On top of a UV lamp column sits the floor of the robot's head. Datum: the column's axis and end face.

Below: six M6 threads at 91 mm radius, 60 degrees apart, the first 17 degrees from the front, anticlockwise from above. Midway between them, at 80 mm radius, hang six lamp holders, each on two M3 screws 34 mm apart and with a lead going up through the middle. The column's earth screw, 55.5 mm out and 47 degrees round the same way, its tag pointing inward, must stay in reach.

Above: an arch with M5 fixings 124 mm to left and right. Four radars at 128 mm radius, 50 and 130 degrees to each side of the front, each on two M4 fixings 36 mm apart. One earth tag.

Around: two plastic hoods, 145 mm inner radius, each held by an M5 screw from outside, at front and rear, 12 mm up.

Cables enter by a 60 mm hole at the column's foot and rise through its hollow core, about 120 mm across; lamp and signal leads must hang apart. The head weighs about 2 kg and may be pushed with 45 N. 200 a year.

So many fixings on one level face suggest sheet: 2 mm 5052 aluminium, laser cut, folded and powder coated white. Loads are low, as 45 N some 100 mm up is only 4.5 N m on a 182 mm screw circle.

The disc has a 144 mm radius, 1 mm inside the hoods. At front and rear a tab 20 mm wide is folded up 22 mm, its face 0.4 mm from the hood in the middle and 0.05 mm at its edges, which the coat fills, with a pressed-in M5 nut at 12 mm. Reliefs beside each tab keep the bend from tearing the rim.

The sheet is too thin to tap. So the holders screw into pressed-in M3 nuts, and radars, arch and earth tag stand on pressed-in studs, which one hand can load from above.

An 8 mm bar crosses the core hole. Cables are tied to it, lamp leads in front and signals behind, so their weight does not hang on the plugs. Bare laser-cut edges can chafe through the lamp leads' insulation, so the bar, the core hole and the six lead holes are rounded to 0.5 mm on both faces before coating. A slot leaves the column's earth screw open, and is rounded likewise for the lead that rises from it.

CAD program (FreeCAD, mm):

```python
"""Head floor. The front is -y, and bearings run from it toward +x."""

import math
import FreeCAD as App
import Part
from FreeCAD import Vector

sheet_t, bend_r = 2, 2
clear = {3: 3.4, 4: 4.5, 5: 5.5, 6: 6.6}  # clearance holes
clinch = {3: (6.3, 1.5, 4.2), 4: (7.9, 2, 5.4), 5: (8.7, 2, 6.4)}  # self-clinching nuts: body across, high, hole
rib_bearings = [17 + 60 * k for k in range(6)]
lamp_bearings = [a - 30 for a in rib_bearings]
port_r = 91
earth_r = 55.5
earth_reach = 10
earth_slot_w = 11
lamp_r = 80
lamp_lead_hole = 10
core_hole = 60
lead_edge_r = 0.5  # rounding of the edges that leads touch, done before coating
holder_span = 34
front_screw_z = 12
floor_r, tab_w, tab_h, tab_r, tie_bar_w = 144, 20, 22, 144.6, 8
bridge_stud_x = 124
radar_r = 128
radar_bearings = (50, 130, -130, -50)
sensor_ears = [(-18, 0), (18, 0)]
up = Vector(0, 0, 1)


def around(r, bearing):
    return Vector(r * math.sin(math.radians(bearing)), -r * math.cos(math.radians(bearing)), 0)


def circle_of(r, bearings):
    return [around(r, a) for a in bearings]


def turned(bearing, x, y):
    """The point (x, y), turned about the robot's axis."""
    return App.Rotation(up, bearing).multVec(Vector(x, y, 0))


def upright_edges(shape):
    return [e for e in shape.Edges if e.BoundBox.ZLength > sheet_t / 2]


def bend_block(reach, z, r):
    """A block as wide as the tabs, from z up to their tops, with its lower front and back edges rounded."""
    block = Part.makeBox(tab_w, 2 * reach, tab_h - z, Vector(-tab_w / 2, -reach, z))
    edges = [e for e in block.Edges if abs(e.CenterOfMass.z - z) < 0.01 and abs(e.CenterOfMass.y) > reach / 2]
    return block.makeFillet(r, edges)


def holder_holes():
    return [turned(a, s * holder_span / 2, -lamp_r) for a in lamp_bearings for s in (-1, 1)]


radar_holes = [turned(a, x, y - radar_r) for a in radar_bearings for x, y in sensor_ears]
floor_earth = turned(lamp_bearings[2], -earth_reach, earth_reach - earth_r)

root = tab_r - sheet_t - bend_r - 3
floor = Part.makeCylinder(floor_r, sheet_t).rotated(Vector(), up, 90)  # the seam falls in a relief

# reliefs beside the tabs
relief_w = tab_w + 2 * sheet_t + 1
relief = Part.makeBox(relief_w, 20, sheet_t, Vector(-relief_w / 2, root, 0))
relief = relief.makeFillet(1, upright_edges(relief))
floor = floor.cut([relief, relief.rotated(Vector(), up, 180)])

# a folded strip makes both tabs
tabs = bend_block(tab_r, 0, bend_r + sheet_t).cut(bend_block(tab_r - sheet_t, sheet_t, bend_r))
floor = floor.fuse(tabs).removeSplitter()

# the leads hang from a bar across the core hole, the lamps' in front of it and the signals' behind
core_way = Part.makeCylinder(core_hole / 2, sheet_t).common(
    Part.makeBox(core_hole + 2, core_hole, sheet_t, Vector(-core_hole / 2 - 1, tie_bar_w / 2, 0)))
core_way = core_way.makeFillet(3, upright_edges(core_way))

w = earth_slot_w / 2
y0, y1 = -earth_r, earth_slot_w - earth_r
earth_way = Part.Face(Part.Wire([
    Part.LineSegment(Vector(w, y0, 0), Vector(w, y1, 0)).toShape(),
    Part.Arc(Vector(w, y1, 0), Vector(0, y1 + w, 0), Vector(-w, y1, 0)).toShape(),
    Part.LineSegment(Vector(-w, y1, 0), Vector(-w, y0, 0)).toShape(),
    Part.Arc(Vector(-w, y0, 0), Vector(0, y0 - w, 0), Vector(w, y0, 0)).toShape(),
])).extrude(Vector(0, 0, sheet_t)).rotated(Vector(), up, lamp_bearings[1])

lamp_ways = [Part.makeCylinder(lamp_lead_hole / 2, sheet_t, p) for p in circle_of(lamp_r, lamp_bearings)]
floor = floor.cut([core_way, core_way.rotated(Vector(), up, 180), earth_way] + lamp_ways)

# so far the sheet has no openings but the leads' ways, which are rounded on both faces
floor = floor.makeFillet(lead_edge_r, [e for face in floor.Faces for way in face.Wires
                                       if not way.isSame(face.OuterWire) for e in way.Edges])

holes = ((circle_of(port_r, rib_bearings), clear[6]), (holder_holes(), clinch[3][2]), ([floor_earth] + radar_holes, 4),
         (circle_of(bridge_stud_x, (-90, 90)), 5))
drills = [Part.makeCylinder(d / 2, sheet_t, p) for spots, d in holes for p in spots]
# one drill goes through both tabs
drills.append(Part.makeCylinder(clinch[5][2] / 2, 2 * tab_r + 2, Vector(0, -tab_r - 1, front_screw_z), Vector(0, 1, 0)))

result = floor.cut(drills)
Part.show(result)
```
